- Clamps the outer ring of a crossed roller bearing in a robot joint and holds the output's shaft seal.
- Heights are from the drive's mounting face, positive outward.
- The ring is 100 mm across, from −7.5 to +5.5. Its 13 mm width may be up to 0.1 mm less. It must be nipped by 0.04 ± 0.01 mm, about 17 kN.
- The housing ends at +4, so the ring stands proud. It is 132 mm across, with holes for sixteen M4 screws and a 4 mm dowel on a 124 mm circle. Four M3 countersunk screws come through it from behind, to hold the cap on the bench.
- Seal: 85 × 100 × 9 mm, at 11.5 to 20.5.
- A turning link surrounds it. Screw heads included, there is room for 133 mm diameter up to 14.5, then 117 mm up to 22.
- The arm should stay light. Make 120 a year.

Bearing widths vary by more than the nip allows, so no fixed depth can work. The counterbore, nominally 1.46 mm deep, is finished to each measured bearing. Cap and housing then meet face to face, and the nip is right without a torque setting.

The sixteen M4 screws run through the cap. At about 3.5 kN each they give 56 kN, well above the 17 kN that the ring takes.

The flange is 5.5 mm thick, which leaves 1 mm over the screw heads. 7075 aluminium gives this thin flange high strength at about a third of steel's weight.

Above it a 115 mm neck holds the seal. It clears the turning link by 1 mm all round and leaves a 7.5 mm wall round the seal's 100 mm seat. An 89 mm shoulder supports both ring and seal.

It is turned from tube, since most of the middle is open.

The part in OpenSCAD (millimetres):

```openscad
// Bearing cap. Four screws hold it on the bench; in the link, the drive's sixteen clamp it.

$fn = 96;

flange = 132;
flange_t = 9.5;
pcd = 124;
count = 16;
neck = 115;
out = 24;
out_d = 85;
ROLLER_D = 100;
ROLLER_T = 13;
ROLLER_Z = -7.5;
OUTER_SHOULDER = 89;
OUTER_SPLIT = 4;
RING_NIP = 0.04;  // the cap is finished to the measured bearing, within 0.01, and nips its outer ring by so much when the faces meet
OUTPUT_SEAL = [out_d, ROLLER_D, 9];
OUTPUT_SEAL_Z = 11.5;
CLEAR = 4.5;  // M4
CAP_SCREW_HOLE = 3;
eps = 0.01;

module polar(pcd, count, start = 0) {
    for (k = [0 : count - 1])
        rotate([0, 0, start + 360 * k / count])
            translate([pcd / 2, 0, 0])
                children();
}

// Round holes from z0 to z1.
module hole(d, z0, z1) {
    translate([0, 0, z0 - eps])
        cylinder(d = d, h = z1 - z0 + 2 * eps);
}

function toward(a, b, distance) = a + (b - a) / norm(b - a) * distance;

// A turned section: [diameter, z] or [diameter, z, chamfer] at each corner; gives [r, z].
function chamfered(profile) =
    let (points = [for (p = profile) [p[0] / 2, p[1]]], n = len(points))
    [for (k = [0 : n - 1], way = len(profile[k]) > 2 ? [-1, 1] : [0])
        way == 0 ? points[k] : toward(points[k], points[(k + way + n) % n], profile[k][2])];

module turned(profile) {
    rotate_extrude($fn = 360)
        polygon(chamfered(profile));
}

top = ROLLER_Z + ROLLER_T - RING_NIP;
bearing_cap_section = [
    [ROLLER_D, OUTER_SPLIT, 0.3],
    [flange, OUTER_SPLIT],
    [flange, flange_t, 0.3],
    [neck, flange_t],
    [neck, out - 3, 0.5],
    [OUTPUT_SEAL[1], out - 3, 0.5],
    [OUTPUT_SEAL[1], OUTPUT_SEAL_Z],
    [OUTER_SHOULDER, OUTPUT_SEAL_Z],
    [OUTER_SHOULDER, top],
    [ROLLER_D, top]
];

module cap() {
    difference() {
        turned(bearing_cap_section);

        // screws and dowel
        polar(pcd, count, 180 / count) hole(CLEAR, OUTER_SPLIT, flange_t);
        polar(pcd, 1, 90) hole(CLEAR, OUTER_SPLIT, flange_t);

        // cap screws
        polar(pcd, 4, 45) hole(CAP_SCREW_HOLE, OUTER_SPLIT, flange_t);
    }
}

cap();
```
